The generator's base holds its diesel tank. We need the piece that forms the tank's floor and its two end walls; the two side plates, the lid and a baffle are separate.

Take the top of the tank's rubber pads as height zero, and the inside of one cradle wall as the start of its length. The other cradle wall is 568 mm away. The side plates' inner faces are 746 mm apart, and the lid's underside is at 232 mm. Two pads, each 500 mm along the tank and 60 mm wide, carry the floor. Their middles lie 250 mm either side of the centre line.

The tank must hold 87 L with the fuel standing 19 mm below the lid. Fuel weighs 0.84 kg/L. All pipe connections are in the lid and one side plate. The set is shaken by its engine, stands outdoors and should last twenty years. Volume is 300 a year.

One sheet folded into a U gives the floor and both ends without a seam along the two lower end corners, where fuel and water always stand. The side plates, the lid and the baffle are welded on. Laser cutting and two bends need no special tool at 300 a year.

The U is 556 mm long outside and 232 mm high, in 2 mm DC01. Inside, 552 × 746 × 211 mm gives 87 L up to the fuel line. It leaves 6 mm to the cradle at each end, so the tank drops in and does not rub.

Between the pads the floor spans 440 mm. Fuel 211 mm deep presses with 1.74 kPa, so a plain strip sees 0.00174 × 440² / 8 / 0.667 = 63 MPa. The end walls and the baffle help it further.

The bends have a 2 mm inner radius, and the side plates' lower corners are rounded to match. The shell has no holes, as every connection is elsewhere. It is powder coated.

The model, in FreeCAD:

```python
"""Tank shell, drawn where it stands in the generator set.

The tops of the pads, the brief's height zero, are at z = 44.
The inside of the cradle wall, where the brief's length starts, is at x = 670.
"""

import FreeCAD as App
import Part
from FreeCAD import Vector

SHEET = 2
TANK_X0, TANK_X1, TANK_HALF, TANK_BOTTOM, TANK_TOP = 676, 1232, 375, 44, 276


def trough(x0, x1, half, bottom, top, radius):
    """A block centred on y = 0, with its two bottom edges along Y rounded."""
    block = Part.makeBox(x1 - x0, 2 * half, top - bottom, Vector(x0, -half, bottom))
    edges = [e for e in block.Edges
             if abs(e.CenterOfMass.z - bottom) < 1e-6 and abs(e.CenterOfMass.y) < 1e-6]
    return block.makeFillet(radius, edges)


# Inner bend radii are one thickness
outer = trough(TANK_X0, TANK_X1, TANK_HALF - SHEET, TANK_BOTTOM, TANK_TOP, 2 * SHEET)
inner = trough(TANK_X0 + SHEET, TANK_X1 - SHEET, TANK_HALF, TANK_BOTTOM + SHEET, TANK_TOP + SHEET, SHEET)

result = outer.cut(inner)
Part.show(result)
```
